Lower half of a drone's slide-in battery case; 50,000 a year. In mm: y back from the case's front, z up from its underside, x right.

- Tunnel: 34.5 wide, floor at z −0.1; behind y 57 the case's sides stay uncovered above z 2.5 for gripping, with R3 in the corner.
- Floor openings for a latch: x ±8.5, 3.8 wide, rear edge y 65.8. A finger reaches through the floor behind y 62.8, 10 wide, and frees it with at most 12 N.
- Floor key: 1.6 wide, z −0.1 to 2.5, y −0.3 to 6.2.
- Upper half joins at z 7.5. Behind the cell its wall reaches down to z 3.1, y 69.5 to 70.7, and stops the latch.
- Cell: 30 x 50 x 9, y 18 to 68, underside z 3.25; nothing may press into it.
- Circuit board: 31.6 x 13.8, y 1.3 to 15.1, underside z 4.9, 1 thick, 1.7 holes at (−13, 3.4) and (7, 3.4).
- Contact socket: 10 x 3.2, front middle, z 7.5.
- USB-C: right side, y 7.3, z 7.5; charge lamp y 13.7.

I mould the latch into the floor, so it costs no extra piece. ABS bends enough for that. A slot frees a tongue 20 mm wide, 1.5 mm thick and 20.6 mm long. Its two barbs are 1 mm high, sloped in front and steep behind. Pressed 17 mm from its root it gives about 7.6 N/mm, so roughly 8 N lifts the barbs clear. Three small ribs show the finger where to push.

The cell lies on rails 2.25 mm above the 1 mm floor. Beside the tongue only the outer rails continue, which leaves 1.75 mm for it to rise without touching the cell. The upper half's wall stops its tip after 1.6 mm, so a harder push doesn't reach the cell either. A cross rib stiffens its root.

A groove 2.2 mm wide clears the floor key. The board lies on two posts and two ribs, and pegs pass through its holes to locate the upper half. All the side openings are centred on the joint, so each half moulds its share without slides. Ribs on the flanks, 0.7 mm proud, give grip at the uncovered end.

The part in CadQuery (millimetres):

```python
"""Pack lower. Here y runs forward: the case's front lies at y = 13, and its underside at z = 6.7."""

import math
import cadquery as cq

WALL = 1.0
SKIN = 1.2  # the wall at the cell's front end
DRAFT = math.tan(math.radians(1))
SLIGHT = math.tan(math.radians(0.6))  # draft of posts, ribs and bores
BELLY_Z = 5.6
DECK_Z = 22  # the tunnel's ceiling
ENTRY = 0.3  # lead-in of moulded pegs and bores
BULKHEAD_Y = 13.3
KEY = (1.6, 6.5, 2.6)  # a rib on the tunnel's floor: it stops a pack that is upside down 1.5 mm short of the contacts
PACK_W, PACK_Z, PACK_TOP_Z, PACK_FRONT_Y, PACK_REAR_Y = 34, BELLY_Z + WALL + 0.1, DECK_Z - 0.3, 13, -62
PACK_SPLIT_Z = (PACK_Z + PACK_TOP_Z) / 2
CELL, CELL_Y, CELL_Z = (30, 50, 9), -30, PACK_Z + 3.25
BAY_L, RAILS_X = 53, (12.6, 5)  # the cell is taped on rails between two walls lined with foam, with room for a pouch of 30.5 by 51
BAY_FRONT_Y, BAY_REAR_Y, TAB_Z = CELL_Y + BAY_L / 2, CELL_Y - BAY_L / 2, CELL_Z + CELL[2] / 2
PACK_BOARD = (31.6, 13.8, 1)
PACK_PEGS = [(-13, 9.6), (7, 9.6)]
SOCKET, USB_Y, CHARGE_LAMP_Y = (10, 7, 3.2), 5.7, -0.7
PACK_BOARD_Z = PACK_SPLIT_Z - SOCKET[2] / 2 - PACK_BOARD[2]
LATCH_W = 20
LATCH_T = 1.5
LATCH_ROOT_Y = -37
LATCH_TIP_Y = -57.6
BARB_X, BARB_Y, BARB_W, BARB_H = 8.5, -52.7, 3, 1
PAD_RIBS_Y, PAD_W, PAD_H = (-51.5, -54, -56.5), 8.6, 0.8  # they lie sunk in the finger's opening in the tunnel's floor
GRIP_RIBS_Y, GRIP_H, GRIP_L = (-48, -51, -54), 0.7, 4.4
PACK_PEG_D = 1.6


def drafted(width, length, x, y, root_z, tip_z, radius=0, draft=DRAFT):
    """An oblong that narrows from root_z to tip_z."""
    inset = abs(tip_z - root_z) * draft
    root = cq.Sketch().rect(width, length)
    tip = cq.Sketch().rect(width - 2 * inset, length - 2 * inset)
    if radius:
        root = root.vertices().fillet(radius)
        tip = tip.vertices().fillet(radius - inset)
    tip = tip.moved(cq.Location((0, 0, tip_z - root_z)))
    return cq.Workplane("XY", origin=(x, y, root_z)).placeSketch(root, tip).loft(ruled=True)


def post(x, y, root_z, tip_z, d, draft=SLIGHT):
    """A round boss, d across at its tip and wider toward its root."""
    height = tip_z - root_z
    return cq.Workplane(obj=cq.Solid.makeCone(d / 2 + height * draft, d / 2, height, cq.Vector(x, y, root_z)))


def peg(x, y, root_z, tip_z, d):
    """A post with a lead-in at its tip."""
    start = tip_z - ENTRY
    return post(x, y, root_z, start, d).union(post(x, y, start, tip_z, d - 2 * ENTRY, 1))


def block(x0, x1, y0, y1, z0, z1):
    return cq.Workplane("XY", origin=(x0, y0, z0)).box(x1 - x0, y1 - y0, z1 - z0, centered=False)


def sides(shape):
    return shape.mirror("YZ", union=True)


def plan(z, inset):
    """The pack's outline at height z, with every side moved in by inset."""
    x, front = PACK_W / 2 - inset, PACK_FRONT_Y - inset
    slope = math.atan2(2, PACK_W / 2)  # the rear bulges by 2 mm
    rear = PACK_REAR_Y + inset / math.cos(slope)
    r_front, r_rear = max(2.6 - inset, 0.2), max(4 - inset, 0.2)
    turn = math.pi / 2 - slope
    front_x, front_y = x - r_front, front - r_front  # centres of the corners
    rear_x, rear_y = x - r_rear, rear + x * math.tan(slope) + r_rear * math.tan(turn / 2)
    bend = r_front * math.sqrt(0.5)
    mid_x, mid_y = rear_x + r_rear * math.cos(turn / 2), rear_y - r_rear * math.sin(turn / 2)
    end_x, end_y = rear_x + r_rear * math.cos(turn), rear_y - r_rear * math.sin(turn)
    return (
        cq.Workplane("XY", origin=(0, 0, z))
        .moveTo(-front_x, front)
        .lineTo(front_x, front)
        .threePointArc((front_x + bend, front_y + bend), (x, front_y))
        .lineTo(x, rear_y)
        .threePointArc((mid_x, mid_y), (end_x, end_y))
        .spline([(0, rear), (-end_x, end_y)], includeCurrent=True)
        .threePointArc((-mid_x, mid_y), (-x, rear_y))
        .lineTo(-x, front_y)
        .threePointArc((-front_x - bend, front_y + bend), (-front_x, front))
        .close()
        .val()
    )


def pack(inset):
    """The lower half of the pack's case as a solid."""
    bevel = 2
    levels = [
        (PACK_Z + inset, bevel + 0.1 + 0.42 * inset),
        (PACK_Z + bevel + 0.42 * inset, 0.1 + inset),
        (PACK_SPLIT_Z, inset),
    ]
    return cq.Workplane(obj=cq.Solid.makeLoft([plan(*level) for level in levels], True))


def keyway(wall=0):
    """The channel for the tunnel's key; with a wall, the hump that it makes inside the pack."""
    return drafted(KEY[0] + 0.6 + 2 * wall, 2 * (KEY[1] + wall), 0, BULKHEAD_Y - 0.2, PACK_Z, PACK_Z + KEY[2] + 0.1 + wall)


def bay_wall(face_y, root_z, tip_z):
    """A wall at the front end of the cell, with a lead-in for the foam."""
    lean = (tip_z - root_z) * SLIGHT
    corners = [(-lean, root_z), (0, tip_z - 1.5), (ENTRY, tip_z), (SKIN, tip_z), (SKIN + lean, root_z)]
    return cq.Workplane("YZ").polyline([(face_y + y, z) for y, z in corners]).close().extrude(PACK_W / 2, both=True)


floor = PACK_Z + WALL

room = pack(WALL)
for x, start in zip(RAILS_X, (BAY_REAR_Y + 2, LATCH_ROOT_Y + 0.5)):  # the cell lies clear of the latch
    room = room.cut(sides(drafted(1.1, BAY_FRONT_Y + 0.5 - start, x, (BAY_FRONT_Y + 0.5 + start) / 2, floor, CELL_Z)))
room = room.cut(drafted(2 * RAILS_X[0], 1.1, 0, LATCH_ROOT_Y + 0.8, floor, CELL_Z))  # and this rib makes the latch's root stiff
room = room.cut(bay_wall(BAY_FRONT_Y, PACK_Z, TAB_Z - 0.8)).cut(keyway(WALL))
room = room.cut(sides(drafted(1.1, 2.4, 13.6, BAY_FRONT_Y + 2, floor, PACK_BOARD_Z, draft=SLIGHT)))  # the board lies on these and on two posts
for spot in PACK_PEGS:
    room = room.cut(post(*spot, floor, PACK_BOARD_Z, 2.6))

case = pack(0)
for y in GRIP_RIBS_Y:
    case = case.union(sides(drafted(2 * GRIP_H, 1.4, PACK_W / 2, y, PACK_SPLIT_Z, PACK_SPLIT_Z - GRIP_L, 0.5)))
case = case.cut(room).cut(keyway())

# For the contact socket in front, and for the USB-C socket and the charge lamp on the right
half = SOCKET[2] / 2
flank_x = PACK_W / 2 - 1.3
case = (
    case
    .cut(block(-SOCKET[0] / 2 - 0.1, SOCKET[0] / 2 + 0.1, PACK_FRONT_Y - 1.3, PACK_FRONT_Y + 1, PACK_SPLIT_Z - half - 0.1, PACK_SPLIT_Z + half + 0.1))
    .cut(cq.Workplane("YZ", origin=(flank_x, USB_Y, PACK_SPLIT_Z)).rect(9.6, 3.8).extrude(2).edges("|X").fillet(1.2))
    .cut(cq.Workplane("YZ", origin=(flank_x, CHARGE_LAMP_Y, PACK_SPLIT_Z)).circle(0.7).extrude(2))
)

for spot in PACK_PEGS:  # they pass the board, and locate the upper half
    case = case.union(peg(*spot, PACK_BOARD_Z, PACK_SPLIT_Z, PACK_PEG_D - 0.05))

# the slot that frees the latch
slot = block(-LATCH_W / 2 - 1, LATCH_W / 2 + 1, LATCH_TIP_Y - 1, LATCH_ROOT_Y, PACK_Z, floor).cut(
    block(-LATCH_W / 2, LATCH_W / 2, LATCH_TIP_Y, LATCH_ROOT_Y, PACK_Z, floor)
)
case = case.cut(slot)
case = case.union(block(-LATCH_W / 2, LATCH_W / 2, LATCH_TIP_Y, LATCH_ROOT_Y + 0.8, floor, PACK_Z + LATCH_T))

barb = (
    cq.Workplane("YZ", origin=(BARB_X - BARB_W / 2, 0, 0))
    .polyline([(BARB_Y, PACK_Z), (BARB_Y + 0.02, PACK_Z - BARB_H), (BARB_Y + 0.8, PACK_Z - BARB_H), (BARB_Y + 3.2, PACK_Z)])
    .close()
    .extrude(BARB_W)
)
case = case.union(sides(barb))
for y in PAD_RIBS_Y:
    case = case.union(drafted(PAD_W, 1.3, 0, y, PACK_Z, PACK_Z - PAD_H, 0.5, 0.1))

result = case
```
